This hollow stem carries a depth gauge's foot on its housing and guides the measuring rod. Positions are mm along its axis from the foot's working face.

- Foot: M12 x 0.75 thread, seats on the stem's end at 15; set screws bear at 32.5.
- Collar: M12 x 0.75 thread from 37, seats on a shoulder at 45.
- Housing: 15.1 bore from 50.5 to 52.5, then a 15 x 1.5 O-ring squeezed to 1.2; ribs at 56, 62.5, 69 and 75.5 hold an 18 hexagon.
- Rod: stainless, 3.99 across, sliding dry from 15 to 44; play 0.022 at most.
- Stop pin: 1.5 x 8, across the axis at 47.5, under an M2 grub screw.
- Coil: 10 across, 50 to 64.4.
- Cap: 11.95 across, 73.1 to 77.1; M2 grub screw at 74.6.
- At the foot: 50 N along, 100 N sideways.
- Grit; 0 to 50 °C; 3,000 a year.

Foot, rod and coil must share one axis, so a single piece holds all three. It is turned from 18 mm hexagon bar in C360 brass. The bar's own flats fit the housing ribs and stop the stem turning while the collar is tightened. Brass also lets the stainless rod run without oil, which would hold grit.

The guide is reamed to 4 H7, giving 0.01 mm of play nominally and 0.022 mm at the upper limit. It is reamed last, after cross drilling, so no burr stays in it.

A sideways knock is worst at the thread relief below the shoulder, 10.8 mm outside and 4 mm inside: 100 × 45 / 121 mm³ = 37 MPa, which brass carries.

The set screws bear on a plain 10.8 mm land between two threaded lengths. It lies below the thread, so their marks can't jam the foot. The stop pin's hole runs 2 mm past the guide, which supports the pin on both sides. A cone from 12 to 10.1 mm leads the coil into its bore.

The model, in CadQuery:

```python
"""Stem."""

import math

import cadquery as cq

WALL = 2
NECK_Y = 50.5
SPIGOT_L = 5
FINE_D = 12
RELIEF_D = 10.8
RELIEF_L = 1.6
EDGE, LEAD = 0.3, 0.6  # chamfers of edges and of threads
SLEEVE_L = 30
RING_L = 5
LAND_L = 4
SET_Y = SLEEVE_L + RING_L / 2
COLLAR_DEPTH = SPIGOT_L + 0.5
PROUD = 1
STEM_Y, BARREL_Y, BARREL_D = 15, NECK_Y - COLLAR_DEPTH, 15
ORING_ROOM = 1.2
FLANGE_Y, FLANGE_AF = NECK_Y + WALL + ORING_ROOM, 18
GUIDE_D, COIL_Y, COIL_BORE, FUNNEL_Y, FUNNEL_L, CAP_BORE = 4, 50, 10.1, 65, 2, 12
PIN_Y = 47.5
PIN_L = 8
PIN_HOLE = 1.6
GRUB_D = 2
GRUB_TAP = 4.2
CHEEK = 0.8
CHAMBER = 3
WINDING_Y = [COIL_Y + CHEEK + k * (CHEEK + CHAMBER) for k in range(3)]
CORE_L = 8
CORE_Y = WINDING_Y[1] + (CHAMBER - CORE_L) / 2 - PROUD  # the pick-ups balance when the point is flush
FOLLOWER_Y = CORE_Y + CORE_L
FOLLOWER_L = 4
SPRING_Y = FOLLOWER_Y + FOLLOWER_L
SPRING_L = 10
CAP_Y = SPRING_Y + SPRING_L
CAP_L = 4
STEM_END, CAP_GRUB_Y = CAP_Y + CAP_L, CAP_Y + 1.5


def disc(d, z0, z1):
    """A round length on the axis of the stem."""
    return cq.Workplane("XY", origin=(0, 0, z0)).circle(d / 2).extrude(z1 - z0)


def radial(d, z, r0, r1):
    """A round length at height z, from radius r0 out to r1 at the front."""
    return cq.Workplane("XZ", origin=(0, -r0, z)).circle(d / 2).extrude(r1 - r0)


hexagon = (
    cq.Workplane("XY", origin=(0, 0, FLANGE_Y))
    .polygon(6, FLANGE_AF / math.cos(math.radians(30)))
    .extrude(STEM_END - FLANGE_Y)
)

# guide, coil bore, funnel and cap bore, with the chamfers of both mouths
bore = (
    cq.Workplane("XZ")
    .polyline([
        (0, STEM_Y),
        (GUIDE_D / 2 + EDGE / 2, STEM_Y),
        (GUIDE_D / 2, STEM_Y + EDGE / 2),
        (GUIDE_D / 2, COIL_Y),
        (COIL_BORE / 2, COIL_Y),
        (COIL_BORE / 2, FUNNEL_Y),
        (CAP_BORE / 2, FUNNEL_Y + FUNNEL_L),
        (CAP_BORE / 2, STEM_END - EDGE),
        (CAP_BORE / 2 + EDGE, STEM_END),
        (0, STEM_END),
    ])
    .close()
    .revolve(360, (0, 0, 0), (0, 1, 0))
)

stem = (
    disc(FINE_D, STEM_Y, SET_Y - LAND_L / 2)  # the set screws bear on a plain land, below the thread's root
    .faces("<Z").edges().chamfer(LEAD - 0.05)
    .union(disc(RELIEF_D, STEM_Y, BARREL_Y))
    .union(disc(FINE_D, SET_Y + LAND_L / 2, BARREL_Y - RELIEF_L))
    .union(disc(BARREL_D, BARREL_Y, FLANGE_Y).faces("<Z").edges().chamfer(EDGE))
    .union(hexagon)
    .cut(bore)
    .cut(radial(PIN_HOLE, PIN_Y, -PIN_L / 2, BARREL_D))
    .cut(radial(GRUB_D, PIN_Y, BARREL_D / 2 - GRUB_TAP, BARREL_D))
    .cut(radial(GRUB_D, CAP_GRUB_Y, 0, FLANGE_AF))
)

result = stem
```
